Inside a road case an upright panel separates an equipment rack from two computer lockers. Measure y from the front opening and z from the floor's top face. A deck lies at z 579, and edge profiles keep the first and last 26 mm of the 580 depth free. Three 3.5 x 35 screws come up through the 9 mm floor and three down through the 12 mm deck, at y 90, 290 and 490. On the rack side, rubber mounts with M6 sockets 8 mm deep meet it at y 75 and 505, z 89.5 and 489.5. On the locker side it carries a 12 mm shelf with its underside at z 285, a 12 mm back board at y 529 to 541, and two door hinges whose screw holes lie at y 43.5, z 32 to 257 and 326 to 551, four each at 75 pitch. If the case is laid on its side, the full rack leans on it with 900 N. 150 a year.

The panel takes a sideways push and holds screws in its faces and ends, so I make it of 25 mm birch plywood, routed and painted, with the glue faces masked. It is 528 x 579.

The shelf sits in a groove 3 deep and the back board in one 6 deep, both 12.2 wide. They carry those boards and brace the panel against the 900 N, of which each mount takes 225 N if the four share it evenly.

M6 x 30 screws reach the mounts from the locker side. Their heads sit in seats 2 mm deep, so the screws enter the sockets by 7 of their 8 mm. The hinges have 2.5 mm pilot holes 16.5 deep, which stay blind. Three more pilots in the bottom and three in the top take screws through floor and deck.

CAD program (CadQuery, mm):

```python
"""Partition, lying on its rack side.

x runs to the rear from the middle of the depth (the brief's y less 290),
y runs up from the floor (the brief's z), and z from the rack side to the lockers.
"""

import cadquery as cq

PLY, BOARD, PLANK, THICK = 9, 12, 18, 25  # birch plywood
SKIN = 1.5  # wall of the profiles, sheet of the fittings
HOUSING, HOUSING_PLAY = 3, 0.2  # depth of housings and rebates, and their play
PILOT = 2.5
PILOT_DEPTH = 36
M6_HOLE = 6.6
DEPTH = 580
CASTER_H, PACKER = 132, 6  # caster and packer under the case; SHELF_Z and the other heights in _Z count from the ground
EAR_TOP = CASTER_H + PLANK
UNDER = EAR_TOP + PACKER
FLOOR = UNDER + PLY
LEG = 26
PARTITION_SCREW_PITCH = 200
LEAF_LINE = 17.5
BED_FOAM = 12  # foam under and over the rack
MOUNT_SINK = 2
LOW_H, LOW_Z = 537, FLOOR + BED_FOAM  # 12U
LOW_MOUNTS = (430, 400)
DECK_Z = LOW_Z + LOW_H + 2 * PLY + BED_FOAM
DOOR_H = 279
SHELF_Z = 450
BACK_Y = 529
CEILINGS = (SHELF_Z, DECK_Z)
DOOR_HINGE_PITCH = 75


def row(count, pitch, middle=0):
    return [middle + (i - (count - 1) / 2) * pitch for i in range(count)]


height = DECK_Z - FLOOR
back = BACK_Y - DEPTH / 2
mount_points = [(x, y) for x in row(2, LOW_MOUNTS[0])
                for y in row(2, LOW_MOUNTS[1], LOW_Z + PLY + LOW_H / 2 - FLOOR)]
hinge_points = [(LEG + LEAF_LINE - DEPTH / 2, y) for z in CEILINGS
                for y in row(4, DOOR_HINGE_PITCH, z - 1 - DOOR_H / 2 - FLOOR)]

partition = (
    cq.Workplane("XY")
    .box(DEPTH - 2 * LEG, height, THICK, centered=(True, False, False))
    # housings for the shelf and the back
    .copyWorkplane(cq.Workplane("XY", origin=(0, 0, THICK)))
    .moveTo(-DEPTH / 2, SHELF_Z - FLOOR)
    .rect(back + DEPTH / 2, BOARD + HOUSING_PLAY, centered=False)
    .cutBlind(-HOUSING)
    .moveTo(back, 0)
    .rect(BOARD + HOUSING_PLAY, DECK_Z, centered=False)
    .cutBlind(-2 * HOUSING)
    # rack mounts and door hinges
    .pushPoints(mount_points)
    .cboreHole(M6_HOLE, 12, MOUNT_SINK)
    .pushPoints(hinge_points)
    .hole(PILOT, 18 - SKIN)
    # screws through the floor and the deck
    .copyWorkplane(cq.Workplane("XZ", origin=(0, 0, THICK / 2)))
    .pushPoints([(x, 0) for x in row(3, PARTITION_SCREW_PITCH)])
    .hole(PILOT, PILOT_DEPTH - PLY)
    .copyWorkplane(cq.Workplane("ZX", origin=(0, height, THICK / 2)))
    .pushPoints([(0, x) for x in row(3, PARTITION_SCREW_PITCH)])
    .hole(PILOT, PILOT_DEPTH - BOARD)
)

result = partition
```
